A small robot's forearm swings on a servo at one side of the elbow and on this pin at the other, where it must stay fixed in the printed forearm and slide by hand into a 624 ball bearing (4 x 13 x 5 mm) in the upper arm. Taking the forearm's inner face as datum, the bearing begins 0.9 mm away, with 3.5 mm of free depth behind it, and on the other side a boss 10 mm across leads into the elbow's disc, with 13.1 mm of plastic to the outside, in which a hole can be made to suit. When a child pulls the hand, the bearing loads the pin with about 300 N crosswise; it works indoors, and 14 are needed a year.

The bearing allows only a 4 mm pin, so strength sets the material. From the datum to the bearing's middle is 3.4 mm, and 300 × 3.4 / 6.14 = 166 MPa. That is too much for a printed pin, but below the yield of stainless steel 303, about 240 MPa. The steel also turns cleanly, in one chucking from bar.

The journal is 3.97 mm, so it enters the bearing by hand and no press force crosses the balls. Its 6.4 mm spans the 0.9 mm gap and the 5 mm bearing, and ends 0.5 mm beyond.

The shank steps up to 5 mm and is 9.6 mm long, to spread the load in the plastic. It is set with epoxy in a hole 0.2 mm a side larger, which leaves 2.3 mm of boss round it and 3.5 mm of closed plastic at its end. Both ends have 0.4 mm chamfers.

The model, in FreeCAD:

```python
"""Elbow pin. Bonded into the forearm, free in the idler; the origin is at the step."""

import FreeCAD as App
import Part
from FreeCAD import Vector

Z = Vector(0, 0, 1)
JOURNAL_D = 3.97                                             # of the elbow's pin; it slides into the idler by hand
ELBOW_PIN_D, ELBOW_PIN, PIN_CHAMFER = 5, (9.6, 6.4), 0.4     # its shank; lengths of shank and journal


def spigot(d, at, way, length, lead_in=0.5):
    """A round peg with a chamfer at its tip."""
    peg = Part.makeCylinder(d / 2, length - lead_in, at, way)
    tip = Part.makeCone(d / 2, d / 2 - lead_in, lead_in, at + way * (length - lead_in), way)
    return peg.fuse(tip)


shank = spigot(ELBOW_PIN_D, Vector(0, 0, 0), Z, ELBOW_PIN[0], PIN_CHAMFER)
journal = spigot(JOURNAL_D, Vector(0, 0, 0), -Z, ELBOW_PIN[1], PIN_CHAMFER)

result = shank.fuse(journal).removeSplitter()
Part.show(result)
```
